- Sets the spring that tensions a robot's track. Two of them are jammed against each other on one rod, so that the setting holds.
- Rod: thread M24 × 1.5.
- The first nut pushes on a loose steel washer, 25.5 mm inside, 60 mm outside and 3 mm thick. Behind it stands a coil spring with a mean diameter of 52 mm.
- Spring force: 1,600 N in service. With the idler fully pushed back against its buffer, about 7 kN.
- It is turned by hand with a plain round bar. The bar reaches it from one side only and swings through a small part of a turn.
- Free space around the rod's axis: 45 mm in radius.
- Mud and water. 96 a year.

The small swing of the bar shapes this nut. A hexagon would offer a new grip only every 60°, and would need a large spanner. A round nut with twelve radial holes offers one every 30°, which moves it 0.125 mm along the rod.

The holes are 8 mm in diameter and 10 mm deep, enough to hold a bar. A thickness of 14 mm leaves 3 mm of steel on each side of them; the thread alone would need far less. The outside is 56 mm, larger than the spring's mean diameter, so the coil presses on washer and nut together and doesn't dish the washer. Between hole and thread 6 mm remain.

It is turned from C45, which withstands the bar in the holes better than mild steel. The holes are drilled on an indexing jig. Zinc plating protects it, and the outer edges have a 0.5 mm chamfer.

CAD program (build123d, mm):

```python
"""Take-up nut."""

from build123d import *

LEAD_IN = 0.5
UP = (Align.CENTER, Align.CENTER, Align.MIN)
DOWN = (Align.CENTER, Align.CENTER, Align.MAX)
ROD_M = 24
TAKE_UP_NUT, TOMMY_HOLES = (56, 14), (12, 8, 10)  # count, diameter, depth: a bar turns the nuts from below, between the two front road wheels


def bored(d, deep, spots, plane=Plane.XY):
    """Holes that go down from a plane."""
    with Locations(*[plane.location * Pos(*spot) for spot in spots]):
        Cylinder(d / 2, deep, align=DOWN, mode=Mode.SUBTRACT)


def facing(x, way=1, y=0, z=0):
    """Looks along X; its second axis points up."""
    return Plane((x, y, z), (0, way, 0), (way, 0, 0))


def tommy_planes():
    count, (d, t) = TOMMY_HOLES[0], TAKE_UP_NUT
    return [Plane(Rot(0, 0, 360 * k / count) * facing(d / 2, z=t / 2).location) for k in range(count)]


with BuildPart() as piece:
    Cylinder(TAKE_UP_NUT[0] / 2, TAKE_UP_NUT[1], align=UP)
    chamfer(piece.edges().filter_by(GeomType.CIRCLE), LEAD_IN)
    Hole(ROD_M / 2)
    for plane in tommy_planes():
        bored(*TOMMY_HOLES[1:], [(0, 0)], plane)

result = piece.part
```
